- Closes the back of a gimbal motor, over its driver board and wiring.
- Datum: the motor housing's rear rim, 52 mm outside and 49.2 mm inside.
- The board is 46.4 mm across and lies just inside the rim. Its plugs and leads need 2.5 mm of room beyond the rim.
- On the board lies a plastic fork that guards the leads; its two feet, 5.2 mm across, end 1 mm beyond the rim.
- Two M2 threads in the housing, at radius 20 and 100 degrees apart, lie under holes in board and feet. Nothing else holds board or fork.
- No load but handling; dry weather and dust; crews carry it bare-handed.
- Needed: 80 a year.

The same two screws must hold cover, fork and board, so the cover has to press on the fork's feet. Two 7.4 mm posts inside do that, each with a countersunk M2 hole. The screws pass through the whole stack into the housing.

The inside floor lies 2.9 mm beyond the rim, which clears the leads. With 1.4 mm of floor the cover stands out 4.3 mm. Its outer edge is rounded by 3.8 mm for the hand and still leaves about 1.1 mm of wall at the inner corner.

A 1.2 mm spigot, 48.9 mm across, centres it in the rim with 0.15 mm of play a side and makes dust take a corner. Dry weather needs no more seal than that.

PA12 printing suits the thin shell and posts, and insulates the board.

The part in build123d (millimetres):

```python
"""Joint cover. The housing's rim lies at z = -34; the cover's outside faces down, to -z."""

from collections import namedtuple
from math import cos, radians, sin
from build123d import *

Bore = namedtuple("Bore", "at along d depth kind sink blind", defaults=("plain", 0, False))
UP = (0, 0, 1)
DOWN = (0, 0, -1)
STANDING = (Align.CENTER, Align.CENTER, Align.MIN)
PITCH = {2: 0.4, 2.5: 0.45, 3: 0.5, 4: 0.7, 5: 0.8, 6: 1}
CLEAR = {2: 2.2, 2.5: 2.7, 3: 3.2, 4: 4.3}
SINK = {d: 2.24 * d for d in CLEAR}  # ISO 10642 heads


def polar(r, angle, *rest):
    return (r * cos(radians(angle)), r * sin(radians(angle)), *rest)


PLATE = 3
JOINT_R = 26
JOINT_BORE = 24.6
HOUSING_RIM = -34
DRIVER_Z = -32.5
DRIVER_THICK = 1
DRIVER_R = (4.5, 23.2)
FORK_THICK = 1.5
DRIVER_POSTS = [polar(20, 130), polar(20, -130)]
FORK_BACK = DRIVER_Z - DRIVER_THICK - FORK_THICK
COVER_IN = -36.9
COVER_OUT = -38.3


def rod(at, along, d, length, mode=Mode.ADD):
    with Locations(Plane(at, z_dir=along)):
        Cylinder(d / 2, length, align=STANDING, mode=mode)


def drill(bores):
    kinds = {}
    for hole in bores:
        kinds.setdefault(hole[2:], []).append(Plane(hole.at, z_dir=hole.along))
    for (d, depth, kind, sink, blind), mouths in kinds.items():
        with Locations(*mouths):
            Cylinder(d / 2, depth, align=STANDING, mode=Mode.SUBTRACT)
            if blind and kind != "plain":  # the pilot runs on past a thread or a reamed seat
                under = PITCH[d] if kind == "tap" else 0.2
                Cylinder((d - under) / 2, depth + max(3 * under, 1), align=STANDING, mode=Mode.SUBTRACT)
            if sink:
                Cone(sink / 2, 0, sink / 2, align=STANDING, mode=Mode.SUBTRACT)


def sunk(points, size=3, z=PLATE, along=DOWN, thick=PLATE):
    return [Bore((x, y, z), along, CLEAR[size], thick, sink=SINK[size]) for x, y in points]


with BuildPart() as cover:
    rod((0, 0, COVER_OUT), UP, 2 * JOINT_R, HOUSING_RIM - COVER_OUT)
    fillet(cover.edges().sort_by(Axis.Z)[0], 3.8)
    rod((0, 0, HOUSING_RIM), UP, 2 * JOINT_BORE - 0.3, 1.2)
    chamfer(cover.edges().sort_by(Axis.Z)[-1], 0.3)
    rod((0, 0, COVER_IN), UP, 2 * DRIVER_R[1] + 0.5, 10, Mode.SUBTRACT)
    for x, y in DRIVER_POSTS:
        rod((x, y, COVER_IN), UP, 7.4, FORK_BACK - COVER_IN)
    drill(sunk(DRIVER_POSTS, 2, COVER_OUT, UP, FORK_BACK - COVER_OUT))

result = cover.part
```
